Seal a flat aluminium cover to the polyethylene hull of a rescue buoy.
- The hull's opening is 138 x 162 mm, corner radius 14.
- Round it lies a sunk seat, 158 x 182 mm with corner radius 24, whose outer bottom edge is rounded by 1 mm.
- With the cover screwed down on its stops, 4 mm remain between seat and cover.
- All screws lie outside the seat.
- The hull is a moulding and not quite flat; its plastic creeps, so the seal should press gently.
- Sea water to 1 m deep, sun-warmed hulls, several years between openings.
- 1,000 a year, plus spares.

A moulded seat that isn't flat wants a seal with a lot of travel and little force. Solid rubber would need far more pressure to take up the same error, and that would make the hull creep. So it is closed-cell EPDM foam, 6 mm thick. The cover's stops squeeze it to 4, by a third of its height, and the closed cells keep water from wicking through.

The shape is a plain ring. Inside it follows the opening, 138 x 162 mm. Outside it is 156 x 180, 1 mm clear of the seat's side, so that it lies flat beside the rounded edge instead of riding up on it. That leaves a band 9 mm wide all round, and since no screw pierces it there is only one path to seal.

A steel-rule die cuts it in one stroke, which costs little to make and suits spares too.

The part in CadQuery (millimetres):

```python
"""Gasket. A plain ring in the hull's step: no screw pierces it, and none lies inside it."""

import cadquery as cq

MOUTH, FAR_MOUTH = (158, 182, 24), (138, 162, 14)  # width, height and corner of the sunk seat and of the hull's opening
GASKET, GASKET_PLAY = 6, 1  # squeezed by 2, a third


def band(width, height, corner, grow=0.0):
    """A rounded rectangle, grown all round."""
    return cq.Sketch().rect(width + 2 * grow, height + 2 * grow).vertices().fillet(corner + grow).reset()


gasket = (
    cq.Workplane("XY")
    .placeSketch(band(*MOUTH, -GASKET_PLAY))
    .extrude(GASKET)
    .cut(cq.Workplane("XY").placeSketch(band(*FAR_MOUTH)).extrude(GASKET))
)

result = gasket
```
